Please design the motor pinion for a toy quadcopter's gear stage. We'll use 400,000 a year, so it has to go on with one push and no glue.

The motor's plain steel shaft is 1 mm across and sticks out 4 mm from the can's face; a fixed nose takes up the first 0.5 of that. The mating wheel is acetal: 56 teeth, module 0.3, 20°, profile shift −0.35, at 9.75 mm centres. Measured from the can's face, its teeth lie between 0.7 and 2.5 mm over the rotor's whole end play. Farther out, from 4.1 mm, there is only a round clearance of 3 mm, which ends at 5.2.

Speed reaches 48,000 rpm. A jammed propeller puts 1.4 mN·m on the pinion until the motor is cut off. It runs without grease.

PA6 runs well dry against acetal, and it is tough enough to stay stretched on a steel shaft.

Nine teeth give the 6.2 to 1 ratio. So few would be weak at the root, so their profile is shifted by +0.35, which thickens them. The teeth are 2.3 mm long, from 0.8 to 3.1 mm off the can. That leaves 0.3 to the motor's nose and covers nearly all of the wheel's travel. At 1.4 mN·m the tooth force is 1.4 / 1.35 = 1.0 N.

The bore is 0.96 mm, so it grips by 0.04, with a small countersink to start it. It is blind and 3.2 mm deep: the pinion stops on the shaft's end, and nobody has to set its height. A hub 2.2 mm across gives the extra grip length beyond the teeth and fits the 3 mm clearance. Its closed end takes the gate, and teeth and bore come from one half of the mould, so they stay concentric.

CAD program (build123d, mm):

```python
"""Pinion. Its teeth start at z = 0, which lies 3.1 mm off the can's face; the motor is toward +z.

MOTOR_Z and PINION_Z are the heights of the can's face and of this origin in the quadcopter.
"""

import math
from build123d import *

MODULE = 0.3
PINION_TEETH = 9
PRESSURE_ANGLE = 20
PROFILE_SHIFT, ADDENDUM, BACKLASH = 0.35, 0.92, 0.1
MOTOR_Z = -3.5
MOTOR_SHAFT_D = 1
MOTOR_SHAFT_L = 4
PINION_Z, PINION_H, PINION_HUB_D, PINION_HUB_H, PINION_LEAD_IN = -6.6, 2.3, 2.2, 1.5, 0.1  # its blind bore stops on the end of the motor's shaft
PINION_PRESS = 0.04
UNDER_Z = (Align.CENTER, Align.CENTER, Align.MAX)


def polar(radius, angle):
    return radius * math.cos(math.radians(angle)), radius * math.sin(math.radians(angle))


def gear_plan(teeth, shift):
    """Involute teeth, the first on +x."""
    angle = math.radians(PRESSURE_ANGLE)
    pitch = MODULE * teeth / 2
    base, root, tip = pitch * math.cos(angle), pitch + MODULE * (shift - 1.25), pitch + MODULE * (shift + ADDENDUM)
    involute = lambda a: math.tan(a) - a
    thick = MODULE * (math.pi / 2 + 2 * shift * math.tan(angle)) - BACKLASH / 2
    half = lambda r: math.degrees(thick / (2 * pitch) + involute(angle) - involute(math.acos(min(base / r, 1))))
    flank = (root, (max(root, base) + tip) / 2, tip)
    with BuildSketch() as plan:
        with BuildLine():
            for k in range(teeth):
                at, step = 360 * k / teeth, 360 / teeth
                for side in (1, -1):
                    if root < base:
                        Line(polar(root, at + side * half(base)), polar(base, at + side * half(base)))
                    ThreePointArc([polar(max(r, base), at + side * half(r)) for r in flank])
                Line(polar(tip, at - half(tip)), polar(tip, at + half(tip)))
                Line(polar(root, at + half(root)), polar(root, at + step - half(root)))
        make_face()
    return plan.sketch


bore, floor = MOTOR_SHAFT_D - PINION_PRESS, MOTOR_Z - MOTOR_SHAFT_L - PINION_Z
with BuildPart() as pinion:
    extrude(gear_plan(PINION_TEETH, PROFILE_SHIFT), PINION_H, dir=(0, 0, 1))
    Cylinder(PINION_HUB_D / 2, PINION_HUB_H, align=UNDER_Z)
    with Locations((0, 0, PINION_H)):
        CounterSinkHole(bore / 2, bore / 2 + PINION_LEAD_IN, PINION_H - floor, 60)

result = pinion.part
```
